This is the fixed body of a drone's outrunner motor, carrying stator and bearings. Heights are from its underside, which sits 1 mm below the rim of a recess. The recess is 1.2 mm deep, 48.2 mm wide at its floor and 50.5 mm at its rim. Four M3 screws on a 25 mm circle come up 5.5 mm from a metal mount, which stands 0.2 mm proud of the recess's floor. A collar of 13.1 x 6.1 mm, 18 mm off the axis and 5 mm high, brings the phase wires up and sets the angle. Opposite it, where the arm joins, the recess's rim is about 1 mm higher. The stator has a 17 mm bore with a flat 7.95 mm from the axis, starts at 11 mm and is 8 mm high; its windings hang 3 mm lower. Two 5 x 13 x 4 mm bearings lie at 0 to 4 and 15 to 19 mm, the lower one pushed up by a wave washer. A 54 mm rotor ring turns from 11 mm upward. Over the bearings its bell starts at 21 mm, but for a 7 mm hub that reaches down to the upper one. Thrust is 32 N upward, torque 0.8 N m. Cooling air can enter only from the side. Build 120 a year, for light rain.

Bearings and stator must share one axis, so I turn the base from 6061 and mill only the flat, slots and threads afterwards. Both bearings go in from below, in one bore. The upper seat is 12.985 mm, a press fit under a 1 mm lip that takes the thrust. The lower is 13.01 mm, so the wave washer can push that bearing along.

The post is 16.96 mm outside, which leaves room for the stator's bond. Its wall is 2 mm, and 1.4 mm at the flat that clocks the stator.

The floor is 4.5 mm thick, enough thread for M3: the torque loads each screw with only 0.8 / (4 x 0.0125) = 16 N. The rim ends at 10.3 mm, 0.7 mm under the turning ring.

Five windows through the floor open sideways under the rim, 12 mm wide and 3.5 mm high, and lead air to the coils. The recess covers the lowest 1 mm of four of them, so 2.5 mm of that height takes air. At the fifth, opposite the wire collar, it covers about 2 mm and leaves about 1.5 mm. The sixth place is the slot for the wire collar.

The model, in build123d:

```python
"""Motor base."""

import math
from build123d import *

LEAD_IN = 0.3
MOTOR_D, MOTOR_PILOT_D, BASE_FLOOR, BASE_RIM, BASE_WALL, BASE_CONE = 54, 48, 4.5, 10.3, 1.5, 4
MOTOR_BOLT_R = 12.5  # four M3 on the usual 25 mm circle
PHASE_X = 18
PHASE_SLOT = (13.5, 6.5)
INLET_ANGLES, INLET_R, INLET_WINDOW, INLET_H = (60, 120, 180, 240, 300), 22, (12, 6), 3.5  # cooling air enters under the base's rim
BEARING_W = 4
BEARING_TOP = 19
FIXED_SEAT_D = 12.985
FLOATING_SEAT_D = 13.01
POST_D, POST_SHOULDER_D, POST_LIP_D, POST_TOP, POST_FLAT_X = 17, 20, 11, 20, 7.9  # the flat clocks the stator
STATOR_Z = 11
STATOR_SEAT_D = POST_D - 0.04
ON_FLOOR = (Align.CENTER, Align.CENTER, Align.MIN)
CUT = Mode.SUBTRACT


def polar(radius, angle):
    return radius * math.cos(math.radians(angle)), radius * math.sin(math.radians(angle))


MOTOR_BOLTS = [polar(MOTOR_BOLT_R, 45 + 90 * k) for k in range(4)]


def half_section(points):
    """The half section (radius, z) of a round piece."""
    with BuildSketch(Plane.XZ) as sketch:
        Polygon(*points, align=None)
    return sketch.sketch


def bearing_bore():
    """From the mouth, past the floating seat and the fixed one, to the lip."""
    floating, fixed, step = FLOATING_SEAT_D / 2, FIXED_SEAT_D / 2, BEARING_TOP - BEARING_W
    return [(floating + LEAD_IN, 0), (floating, LEAD_IN), (floating, step - 0.5), (fixed, step), (fixed, BEARING_TOP), (POST_LIP_D / 2, BEARING_TOP)]


R, c, seat = MOTOR_D / 2, LEAD_IN, STATOR_SEAT_D / 2
with BuildPart() as part:
    revolve(half_section([(MOTOR_PILOT_D / 2, 0), (R, BASE_CONE), (R, BASE_RIM), (R - BASE_WALL, BASE_RIM), (R - BASE_WALL, BASE_FLOOR),
                          (POST_SHOULDER_D / 2, BASE_FLOOR), (POST_SHOULDER_D / 2, STATOR_Z), (seat, STATOR_Z), (seat, POST_TOP - c),
                          (seat - c, POST_TOP), (POST_LIP_D / 2, POST_TOP), *bearing_bore()[::-1]]), Axis.Z)
    with Locations((POST_FLAT_X, 0, STATOR_Z)):
        Box(POST_D, POST_D, POST_TOP, align=(Align.MIN, Align.CENTER, Align.MIN), mode=CUT)
    with Locations(MOTOR_BOLTS):
        Cylinder(1.5, BASE_FLOOR, align=ON_FLOOR, mode=CUT)
    inlets = [Rot(0, 0, a) * Pos(INLET_R, 0) for a in INLET_ANGLES]
    with BuildSketch():
        with Locations((PHASE_X, 0)):
            SlotOverall(*PHASE_SLOT, rotation=90)
        with Locations(inlets):
            SlotOverall(*INLET_WINDOW, rotation=90)
    extrude(amount=BASE_FLOOR, mode=CUT)
    with Locations(inlets):
        Box(R, INLET_WINDOW[0], INLET_H, align=(Align.MIN, Align.CENTER, Align.MIN), mode=CUT)

result = part.part
```
